This shaft takes torque from a servo motor and drives three planets. Stations are in mm from its motor end.

- Motor shaft: 19 diameter, entering 36 deep, with a 5 mm keyway filled by a half key that lies below the surface. It must come out again without oil loss.
- Clamp collar: bore 24, 14 wide, at 0.5 to 14.5, with a 2.5 mm locating point at 7.5.
- Seal on diameter 25, at 16 to 23.
- Ball bearing with a 25 bore, at 25.5 to 37.5. It must fix the shaft both ways.
- Planet carrier: face at 42, with a 16 mm bore to 82.
- Planets: 47 straight teeth, module 0.6, at 62.4 to 79.6, 18.1 from the axis, cut to suit the sun. The fixed ring has 108 teeth and the ratio is 10.
- Torque: 5.4 N m rated, 13.8 N m peak, at up to 3,000 rpm.
- The teeth must be able to settle between the planets.
- 3,000 a year.

A ratio of 10 with 108 ring teeth leaves the sun 12 teeth and a pitch diameter of 7.2 mm. Unshifted, its root would be 5.7 mm and see 380 MPa of shear at peak. A profile shift of 0.75 brings the root to 6.6. The neck behind the teeth is 6.55, so the hob runs out freely, and it sees 250 MPa. Large radii lead into it.

Neck and 10 mm shank are slim enough to bend a little, which lets the three planets share the load.

The motor end is a sleeve with a ground 19.01 bore, slit on both sides for 13.5 mm so that the collar can close it. The slits stop short of the seal and the bore is blind, so oil can't reach the motor. A collar and a circlip groove hold the bearing. A 2.7 mm hole takes the locating point.

The shaft is turned and hobbed from 16MnCr5, with teeth, neck and seal track case-hardened. Bearing seat and bore are ground in one holding.

At peak the sun winds up by nearly 0.03 mm at the pitch circle over the planets' width, so plain straight teeth would crowd the load onto the neck's end. After hardening, the teeth are therefore honed, with both flanks eased on a parabola that reaches 0.015 mm at the neck's end. This halves the error at peak and is only 0.004 mm too much at the rated torque, where the wind-up is 0.011. The model keeps the flanks straight and gives the easing in a note.

The model, in CadQuery:

```python
"""Sun shaft. The sun on a hollow shaft, whose slit end (z = 0) takes the motor shaft. The teeth fade out on a radius into a neck as thick as their root."""

import math
import cadquery as cq

LEAD_IN = 0.5
SLIP = 0.02  # comes off a shaft or spigot that is pushed in by hand
CLOSE_FIT = 0.01
TIGHT = 0.01
RELIEF_W, RELIEF_DEPTH = 1.5, 0.3  # run-out beside a ground shoulder
DRILL_POINT = 140
MOTOR_SHAFT_D = 19
CLAMP_Z = 29.5
MODULE = 0.6
PRESSURE_ANGLE = 20
SUN_TEETH = 12
SUN_SHIFT = 0.75
BACKLASH = 0.01  # 0.02 a mesh is under 4 minutes of arc at the output
# The teeth are honed after hardening, with both flanks eased on a parabola, 0.015 at the neck's end, to make up for the sun's wind-up; drawn straight
SUN_D, SUN_LEAD = 9, 1  # the tips are cut back to a land of 0.3
GEAR_Z, GEAR_W = 84, 18
THRUST_WASHER = (10, 24, 1)  # AS 1024
END_FLOAT = 0.2
WASHER_SINK = 0.7
PLANET_W = GEAR_W - 2 * (THRUST_WASHER[2] - WASHER_SINK) - END_FLOAT
CARRIER_Z = 64
INPUT_BEARING = (25, 47, 12)
COVER_CLIP = (49.5, 1.75, 1.85)  # DIN 472
SUN_CLIP = (23.9, 1.2, 1.3)  # DIN 471
SHIM = (41, 47, 1)
ELASTIC_GAP = 1.75
CUP_CLIP_Z = CARRIER_Z - SHIM[2] - COVER_CLIP[1]
INPUT_BEARING_Z = CUP_CLIP_Z - ELASTIC_GAP - INPUT_BEARING[2]
SUN_Z, SLEEVE_D, SUN_BORE_L, SUN_COLLAR_D = 22, 24, 37, 29
SUN_SHANK_D, SUN_NECK_D, SUN_NECK_L, NECK_RAMP, NECK_RADII = 10, 6.55, 9.5, 30, (4, 6)  # the slim shank lets the sun settle between the planets
HUB_W = 14
SLIT_W = 1.5
DOG_HOLE_D = 2.7


def polar(r, angle):
    return (r * math.cos(math.radians(angle)), r * math.sin(math.radians(angle)))


def section(*corners):
    """Half a round piece, to revolve about z. A corner is (r, z), or (r, z, radius) if it is rounded."""
    points = [c[:2] for c in corners]
    half = cq.Sketch().polygon([*points, points[0]])
    for r, z, radius in (c for c in corners if len(c) == 3):
        half = half.vertices(cq.selectors.NearestToPointSelector((r, z, 0))).fillet(radius).reset()
    return cq.Workplane("XZ").placeSketch(half)


def band(d0, d1, z, width):
    """The section of a ring or a groove between two diameters."""
    return section((d0 / 2, z), (d1 / 2, z), (d1 / 2, z + width), (d0 / 2, z + width))


def point_length(d):
    return d / 2 / math.tan(math.radians(DRILL_POINT / 2))


def flank(module, teeth, shift, thinning, tip_r, root_r, helix=0):
    """One involute flank from root to tip, as (radius, degrees from the tooth's middle)."""
    normal, lean = math.radians(PRESSURE_ANGLE), math.cos(math.radians(helix))
    pressure, pitch_r = math.atan(math.tan(normal) / lean), module * teeth / lean / 2
    base_r = pitch_r * math.cos(pressure)
    half = (math.pi / 2 + 2 * shift * math.tan(normal)) / teeth - thinning / 2 / pitch_r + math.tan(pressure) - pressure
    first, last = (math.sqrt(max((r / base_r) ** 2 - 1, 0)) for r in (root_r, tip_r))
    rolls = [first + (last - first) * k / 4 for k in range(5)]
    return [(base_r * math.hypot(1, t), math.degrees(half - t + math.atan(t))) for t in rolls]


def gear_outline(module, teeth, shift, thinning, helix=0):
    """A hobbed wheel with a tooth on +x: involute flanks and filleted roots."""
    pitch_r, step = module * teeth / math.cos(math.radians(helix)) / 2, 360 / teeth
    tip_r, root_r = pitch_r + module * (shift + 1), pitch_r + module * (shift - 1.25)
    side = flank(module, teeth, shift, thinning, tip_r, root_r + 0.3 * module, helix)
    (foot_r, foot), tip, width = side[0], side[-1][1], math.degrees(0.3 * module / root_r)
    wheel = cq.Workplane("XY")
    for a in (k * step for k in range(teeth)):
        wheel = (
            wheel.spline([polar(r, a - w) for r, w in side])
            .threePointArc(polar(tip_r, a), polar(tip_r, a + tip))
            .spline([polar(r, a + w) for r, w in reversed(side)])
            .threePointArc(polar(root_r + 0.09 * module, a + foot + width / 3), polar(root_r, a + foot + width))
            .lineTo(*polar(root_r, a + step - foot - width))
            .threePointArc(polar(root_r + 0.09 * module, a + step - foot - width / 3), polar(foot_r, a + step - foot))
        )
    return wheel.close()


def journal(d, z0, z1):
    """A seat that starts with a lead-in at z0 and runs to z1."""
    return [(d / 2 - LEAD_IN, z0), (d / 2, z0 + math.copysign(LEAD_IN, z1 - z0)), (d / 2, z1)]


PLANET_Z = GEAR_Z + (GEAR_W - PLANET_W) / 2


def tooth_gaps(length, tip_d, *wheel):
    """What the hob takes out of a blank."""
    return cq.Workplane("XY").circle(tip_d / 2 + 1).extrude(length).cut(gear_outline(*wheel).extrude(length))


SUN_L, SUN_TEETH_START, SUN_BORE_D = PLANET_Z + PLANET_W + SUN_LEAD - SUN_Z, GEAR_Z - SUN_Z, MOTOR_SHAFT_D + CLOSE_FIT
SLEEVE_L, SUN_COLLAR, SUN_COLLAR_END = CLAMP_Z + HUB_W / 2 - SUN_Z, INPUT_BEARING_Z + INPUT_BEARING[2] - SUN_Z, CARRIER_Z - 1 - SUN_Z
SUN_REAR = [*journal(SLEEVE_D - SLIP, 0, SLEEVE_L), ((INPUT_BEARING[0] + TIGHT) / 2, SLEEVE_L + 1), ((INPUT_BEARING[0] + TIGHT) / 2, SUN_COLLAR),
            *journal(SUN_COLLAR_D, SUN_COLLAR, SUN_COLLAR_END)]
RAMP_RUN = 1 / math.tan(math.radians(NECK_RAMP))
NECK_FRONT = SUN_TEETH_START - (SUN_D - SUN_NECK_D) / 2 * RAMP_RUN
NECK_REAR = NECK_FRONT - SUN_NECK_L
SUN_FRONT = [(SUN_D / 2 - SUN_LEAD, SUN_L), (SUN_D / 2, SUN_L - SUN_LEAD), (SUN_D / 2, SUN_TEETH_START), (SUN_NECK_D / 2, NECK_FRONT, NECK_RADII[0]),
             (SUN_NECK_D / 2, NECK_REAR, NECK_RADII[1]), (SUN_SHANK_D / 2, NECK_REAR - (SUN_SHANK_D - SUN_NECK_D) / 2 * RAMP_RUN), (SUN_SHANK_D / 2, SUN_COLLAR_END, 2)]
HOB_START = NECK_FRONT - NECK_RADII[0] * math.tan(math.radians(NECK_RAMP / 2))
SUN_CLIP_GROOVE = INPUT_BEARING_Z - SUN_CLIP[2] - SUN_Z

bore = SUN_BORE_D / 2
slit = cq.Workplane("XY").box(SUN_COLLAR_D, SLIT_W, SLEEVE_L - 1, centered=(True, True, False))
dog_hole = cq.Workplane("XZ", origin=(0, 0, CLAMP_Z - SUN_Z)).circle(DOG_HOLE_D / 2).extrude(SLEEVE_D)
sun = (
    section((bore + LEAD_IN, 0), *SUN_REAR, *SUN_FRONT[::-1], (0, SUN_L), (0, SUN_BORE_L + point_length(MOTOR_SHAFT_D)), (bore, SUN_BORE_L), (bore, LEAD_IN))
    .revolve()
    .cut(tooth_gaps(SUN_L - HOB_START, SUN_D, MODULE, SUN_TEETH, SUN_SHIFT, BACKLASH).translate((0, 0, HOB_START)))
    .cut(band(SUN_CLIP[0], SUN_COLLAR_D, SUN_CLIP_GROOVE, SUN_CLIP[2]).revolve())
    .cut(band(INPUT_BEARING[0] - 2 * RELIEF_DEPTH, INPUT_BEARING[0] + 1, SUN_COLLAR - RELIEF_W, RELIEF_W).revolve())
    .cut(band(MOTOR_SHAFT_D - 1, MOTOR_SHAFT_D + 2 * RELIEF_DEPTH, SUN_BORE_L - RELIEF_W, RELIEF_W).revolve())
    .cut(slit)
    .cut(dog_hole)
)

result = sun
```
